The wafer slit of a washing chamber is shut by a stainless gate, 366 mm wide and 2 mm thick, that an air cylinder moves up and down by 80 mm at 300 mm/s; a guide at each side must lead its edge and hold it 2 mm off the chamber's wall. Heights count from the deck under the chamber: the gate's edges sweep from 128 to 285 mm, and the wall has M4 screw places 7 mm outside each edge, at 145 and 265 mm. An opening in a partition leaves 32 mm beside the gate's edge. Cleaner vapour and drips reach the guides, wafers pass close by, so grease is ruled out, and 48 are needed a year.

Without grease, the guide itself has to be slippery. UHMW-PE slides dry on stainless steel and isn't harmed by water or the cleaner. A strip of 20 x 8 mm is sawn to length, drilled and grooved.

At 160 mm it covers the gate's whole sweep of 157, so the full height of the edge stays in the groove in every position and the gate cannot tip out.

The groove is 2.3 mm wide and begins 1.85 mm from the wall. That gives the 2 mm sheet 0.15 mm of play on each face and keeps it from rubbing on the chamber. It takes in 6 mm of the edge and leaves 0.2 mm at its bottom.

Two M4 screws hold the strip, each 20 mm from an end. Because the holes are symmetrical, the same piece turned end for end fits the other side. It reaches 14 mm past the gate's edge, well inside the partition's opening.

The model, in CadQuery:

```python
"""Gate guide."""

import cadquery as cq


def row(first, pitch, count):
    return [first + pitch * k for k in range(count)]


CLEAR = {3: 3.4, 4: 4.5, 5: 5.5, 6: 6.6, 8: 9, 10: 11, 12: 13.5, 16: 18}
SLIDER_T = 2
SLIDER_OFF = 2
GUIDE_SCREW_OUT = 7
GUIDE_X = (-6, 14)
GUIDE_GROOVE = ((GUIDE_X[0], 0.2), (SLIDER_OFF - 0.15, SLIDER_OFF + SLIDER_T + 0.15))
GATE_GUIDE_L = 160


def guide_screws(length):
    return row(20, (length - 40) / (1 + length // 400), 2 + length // 400)


def slider_guide(length):
    """The gate's edge lies at x = 0 and the chamber's wall at y = 0; z = 0 is the strip's lower end, 125 mm above the deck."""
    (x0, x1), (y0, y1) = GUIDE_GROOVE
    guide = cq.Workplane("XY").box(GUIDE_X[1] - GUIDE_X[0], 8, length, centered=False).translate((GUIDE_X[0], 0, 0))
    groove = cq.Workplane("XY").box(x1 - x0, y1 - y0, length, centered=False).translate((x0, y0, 0))
    screws = (
        cq.Workplane("XZ")
        .pushPoints([(GUIDE_SCREW_OUT, z) for z in guide_screws(length)])
        .circle(CLEAR[4] / 2)
        .extrude(-8)
    )
    return guide.cut(groove).cut(screws)


result = slider_guide(GATE_GUIDE_L)
```
